One side plate of a figure's upper arm, two a year. It holds the elbow's motor and one of its bearings.

Datum is the elbow axis on the plate's inner face; heights run down toward the shoulder. A 25 x 37 x 7 mm bearing starts at that face. The motor is 132 mm down, on the outside: 48 mm across, with M3 threads on a 36 mm circle and a 6 mm shaft passing inward, to a pinion 16.4 mm across that starts 2 mm from the inner face. It must slide 1 mm each way to tension a belt, which pulls with about 200 N.

The arm's core lies against the inner face, with 3 mm screws 36 mm to each side at 130, 147 and 164 mm, and on the rear, 33 and 34 mm off, at 77 and 94 mm. Two 4 mm dowels stand out of it by 5 mm: 36 mm to the front at 155.5 mm, and 33.5 mm to the rear at 85.5 mm. A sensor bar needs two 3 mm screws, 11 mm apart, 23 mm down.

The forearm bends forward by 120 degrees. From 50 mm beyond the elbow it is 90 mm thick, wider than the arm's core.

When the elbow closes, the thick forearm swings into where a straight plate would be, so the front edge is cut back in a deep notch with rounded corners. About 48 mm of width remains there. The belt's 200 N on a 9 mm plate is only a few MPa, even though it pulls off centre.

The 9 mm comes from the bearing: 7 mm of seat and a 2 mm lip. A flat plate under so little load is a filament print in PETG, and only the fits, the bearing seat and dowel holes, are milled.

The motor sits on the outside, with an 18 mm hole for its shaft, wide enough to let the pinion through. Three slotted screw holes let it slide 1 mm each way, and their heads are sunk 4 mm into the inner face. The screws into the core are sunk 3 mm. There is also a slot of 44 x 4 mm near the shoulder end.

The model, in CadQuery:

```python
"""Motor cheek. z rises from the shoulder to the elbow axis, which runs along y at z = 194; the inner face is y = -28, the outer y = -37, and the front is -x."""

import math
import cadquery as cq

TO_ELBOW = 194
LEAD = 0.5  # lead-in chamfer
PRESS = 0.08  # on the diameter; these seats and journals are milled after printing
DOWEL_PLAY = 0.03
DOWEL_D = 4
DOWEL_OUT = 5
TAKE_UP = 1  # each way: the motor slides to tension its belt
CLEAR = {2: 2.4, 2.5: 2.9, 3: 3.4, 4: 4.5, 5: 5.5, 6: 6.6, 8: 9}
HEAD = {2: 3.8, 2.5: 4.5, 3: 5.5, 4: 7, 5: 8.5, 6: 10, 8: 13}
PILOT = {2: 1.6, 2.5: 2, 3: 2.4}  # for thread-forming screws
BEARINGS = {"6809": (45, 58, 7, 49.2), "6805": (25, 37, 7, 28.8), "6802": (15, 24, 5, 17.9), "688": (8, 16, 5, 10.6)}  # bore, outside, width, inner ring


def circle(count, d, start=0, centre=(0, 0)):
    """Points spread evenly on a circle of diameter d."""
    return arc([start + k * 360 / count for k in range(count)], d / 2, centre)


def arc(angles, r, centre=(0, 0)):
    return [(centre[0] + r * math.cos(math.radians(a)), centre[1] + r * math.sin(math.radians(a))) for a in angles]


BELTS = {  # pinion teeth, pulley teeth, centre distance, width
    "hip": (16, 104, 80, 9), "knee": (28, 82, 88, 9), "waist": (28, 106, 88, 9), "shoulder": (18, 94, 113, 9),
    "elbow": (18, 54, 132, 9), "wrist": (14, 43, 126, 6)}
ELBOW_MOTOR_Z = TO_ELBOW - BELTS["elbow"][2]
ELBOW_MOTOR_SCREWS = circle(4, 36, centre=(0, ELBOW_MOTOR_Z))
ELBOW_MOTOR_BOLTS = ELBOW_MOTOR_SCREWS[:3]  # those that a key reaches through the other cheek
ARM_HALF, CHEEK_Y, ELBOW_R = 44, (28, 37), 36
ROLL_FLANGE_Z = (1, 14)
CHEEK_SCREWS = [(x, z) for x in (-36, 36) for z in (30, 47, 64)] + [(34, 100), (33, 117)]
CHEEK_DOWELS = [(-36, 38.5), (33.5, 108.5)]
CHEEK_SLOT_Z = 23
ENCODER_BAR = {"elbow": (46, 23), "wrist": (29, 17)}  # disc, and the screws' distance from the axis


def bearing_seat(name, mouth, floor, through, play=-PRESS):
    """Its lip bears on the outer ring only."""
    _, outside, _, _ = BEARINGS[name]
    r, lip = (outside + play) / 2, (outside - 3.5) / 2
    return (
        cq.Workplane("XY", origin=(0, 0, TO_ELBOW))
        .polyline([
            (0, -mouth), (r + LEAD, -mouth), (r, -mouth - LEAD), (r, -floor),
            (lip, -floor), (lip, -through), (0, -through)])
        .close()
        .revolve(360, (0, 0, 0), (0, 1, 0))
    )


def cheek():
    """A side of the upper arm, notched for the forearm's collar."""
    top = ROLL_FLANGE_Z[1]
    front, back = arc((195, 0), ELBOW_R, (0, TO_ELBOW))
    return (
        inner.moveTo(*back)
        .threePointArc((0, TO_ELBOW + ELBOW_R), front)
        .lineTo(-29.5, TO_ELBOW - 36)
        .lineTo(-6, TO_ELBOW - 72)
        .lineTo(-41, TO_ELBOW - 106)
        .lineTo(-ARM_HALF, top)
        .lineTo(ARM_HALF, top)
        .close()
        .extrude(CHEEK_Y[1] - CHEEK_Y[0])
        .edges("|Y")
        .edges(cq.selectors.BoxSelector((-ARM_HALF, -CHEEK_Y[1], top + 1), (0, -CHEEK_Y[0], TO_ELBOW - 20)))
        .fillet(10)
        .faces("<Y").edges().chamfer(2)
        .cut(bearing_seat("6805", CHEEK_Y[0], CHEEK_Y[0] + 7, CHEEK_Y[1]))
        .copyWorkplane(outer)
        .pushPoints(CHEEK_SCREWS).cboreHole(CLEAR[3], HEAD[3] + 0.8, 3)
        .copyWorkplane(inner)
        .pushPoints(CHEEK_DOWELS).circle((DOWEL_D + DOWEL_PLAY) / 2).cutBlind(DOWEL_OUT + 0.5)
    )


inner = cq.Workplane("XZ", origin=(0, -CHEEK_Y[0], 0))
outer = cq.Workplane("XZ", origin=(0, -CHEEK_Y[1], 0))
encoder_bar_screws = [(x, TO_ELBOW - ENCODER_BAR["elbow"][1]) for x in (-5.5, 5.5)]

result = (
    cheek()
    .copyWorkplane(outer)
    .pushPoints([(0, ELBOW_MOTOR_Z)]).hole(18)
    .pushPoints(encoder_bar_screws).hole(PILOT[3])
    .copyWorkplane(inner)
    .pushPoints([(0, CHEEK_SLOT_Z)]).slot2D(44, 4).cutThruAll()
    .pushPoints(ELBOW_MOTOR_BOLTS).slot2D(CLEAR[3] + 2 * TAKE_UP, CLEAR[3], 90).cutThruAll()
    .pushPoints(ELBOW_MOTOR_BOLTS).slot2D(HEAD[3] + 0.8 + 2 * TAKE_UP, HEAD[3] + 0.8, 90)
    .cutBlind(CHEEK_Y[1] - 5 - CHEEK_Y[0])
)
```
